- Lets a luminescence detector see one well of a 384-well plate and hides the wells around it. The pitch is 4.5 mm, and the light is very faint.
- Datum: underside of the measuring head's base plate, on the detector's axis. The base plate is 10 mm thick, with a 16 mm hole there.
- From above, the detector's light guide, 10 mm across, reaches down to 12 mm below the datum.
- The lower face must lie 13.5 mm below the datum. The head's control counts on that when it stops this face 0.15 mm over the microplate.
- Between 5 and 8 mm below the datum a warm plate surrounds it, with an 18 mm hole.
- One per reader, 200 a year.

This is a cup with a small hole in its floor. The hole is 3.4 mm, so its edge stays 0.55 mm inside half the well pitch. The flat face around it is 15 mm across and covers the centres of all eight neighbours, the farthest of which are 6.4 mm away.

Faint light asks for a short way. The floor is only 1 mm thick and the guide ends 0.5 mm above it, so the guide is 1 + 0.5 + 0.15 = 1.65 mm from the microplate. The 10.5 mm bore leaves 0.25 mm round the guide.

The cup is turned from 6061 bar, and the small hole is drilled in the same chucking as the outside, which keeps it on the detector's axis. Its 16.04 mm outside is pressed into the base plate over 9.5 mm, so no screw takes up room near the well. Black anodising cuts reflections; the press fit is masked.

The model, in build123d:

```python
"""Aperture. Comes down on one well and hides its neighbours from the luminescence detector's light guide.

z = 0 is the lower face; the brief's datum, the underside of the base plate, is at z = 13.5.
"""

from build123d import *

DECK_TOP = 180
RAIL_H = 13
BEAM_T = 8
BEAM_LOW = DECK_TOP + RAIL_H
BEAM_TOP = BEAM_LOW + BEAM_T
CARRIER_LOW = BEAM_TOP + RAIL_H
LEDGE = 3
HEAD_TOP = 260
LIFT_RANGE = (-10, 12)
LIGHT_BORE = 10.5
TUBE_D = 16
PRESS = 0.04
APERTURE_D = 3.4
APERTURE_T = 1
APERTURE_LOW = CARRIER_LOW + LEDGE + 9.5 - LIFT_RANGE[0]  # 9.5 over the nest at the hard stop, so that it reaches plates of 10.4
UP = (Align.CENTER, Align.CENTER, Align.MIN)
WAYS = {"+z": (0, 0, 0), "-z": (180, 0, 0), "+x": (0, 90, 0), "-x": (0, -90, 0), "+y": (-90, 0, 0), "-y": (90, 0, 0)}


def at(x, y, z, way="+z", turn=0):
    """A place whose z axis points that way."""
    return Location((x, y, z), WAYS[way]) * Rot(0, 0, turn)


def rods(places, d, length):
    """Cylinders that run in from each place, against its z axis."""
    return [place * Solid.make_cylinder(d / 2, length, Plane.XY.offset(-length)) for place in places]


def cut(*tools):
    for tool in tools:
        add(tool, mode=Mode.SUBTRACT)


height = HEAD_TOP - APERTURE_LOW
with BuildPart() as cup:
    Cylinder((TUBE_D + PRESS) / 2, height, align=UP)  # pressed into the head base
    chamfer(cup.edges().filter_by(GeomType.CIRCLE), 0.5)
    cut(rods([at(0, 0, height)], LIGHT_BORE, height - APERTURE_T), rods([at(0, 0, height)], APERTURE_D, height))

result = cup.part
```
